Two arms carry the monitor shelf of a desk, each reaching forward from the top of a 20 mm square steel post. From the post's rear face, the shelf board covers 0 to 185 mm and rests on the arm, held by an M6 bolt from below at 92.5 mm. A 20 mm square rail joins the two arms, level with them, and is held by an M6 bolt passing sideways through each at 160 mm. All 69 N of the shelf's load may stand over one arm at the front edge. A keyboard slides underneath, so the arm may take up 25 mm of height at most, and its front end is in sight and reach of hands. The yearly need is 60,000.

The load is light: 69 N at 165 mm from the post's front face makes 11.4 N m. In 20 x 20 x 1.2 mm S235 tube that is only 22 MPa. The tube matches the post and rail, and keeps within the 25 mm of height.

The rear end is mitred and welded to the post, with the long side up, so the corner is closed and the board has a flat seat right to the back.

The front end is cut square at 177 mm. A push-in plastic cap with a 3 mm flange covers the edge and brings the arm to 180 mm, 5 mm short of the board's front. The cap's 11.5 mm shank stops 2.5 mm before the rail's bolt.

Both holes are 8 mm through both walls, so the M6 bolts can find their threads in a welded bracket. The arm is powder coated.

The part in OpenSCAD (millimetres):

```openscad
// Upper arm. X runs forward, with the post's rear face at x = -22.5; z runs up from the arm's mid-height.

$fn = 96;

OVERHANG = 2.5;
MONITOR_D = 185;
TUBE = 20;
HOLE = 8;
WALL = 1.2;
TUBE_R = 2;
HALF = TUBE / 2;
BORE = TUBE - 2 * WALL;
ARM_L = 180;
ARM_BACK = -OVERHANG - TUBE;
ARM_DEPTH = ARM_BACK + ARM_L;
MONITOR_MID = ARM_BACK + MONITOR_D / 2;
STAND_RAIL_DEPTH = ARM_DEPTH - TUBE;
FLANGE = 3;

start = ARM_BACK;
end = ARM_DEPTH - FLANGE;
eps = 0.01;

module rounded_square(size, r) {
    offset(r = r)
        square(size - 2 * r, center = true);
}

module tube() {
    translate([start - eps, 0, 0])
        rotate([90, 0, 90])
            linear_extrude(height = end - start + eps)
                difference() {
                    rounded_square(TUBE, TUBE_R);
                    rounded_square(BORE, TUBE_R - WALL);
                }
}

// The 45 degree end runs from the tube's lower face back to its upper one.
module mitre() {
    rotate([90, 0, 0])
        linear_extrude(height = 2 * TUBE, center = true)
            polygon([
                [start + TUBE + eps, -HALF - eps],
                [end + eps, -HALF - eps],
                [end + eps, HALF + eps],
                [start - eps, HALF + eps]
            ]);
}

module side() {
    translate([STAND_RAIL_DEPTH, 0, 0])
        rotate([90, 0, 0])
            cylinder(h = 2 * TUBE, d = HOLE, center = true);
}

module upright() {
    translate([MONITOR_MID, 0, 0])
        cylinder(h = 2 * TUBE, d = HOLE, center = true);
}

difference() {
    intersection() {
        tube();
        mitre();
    }
    side();
    upright();
}
```
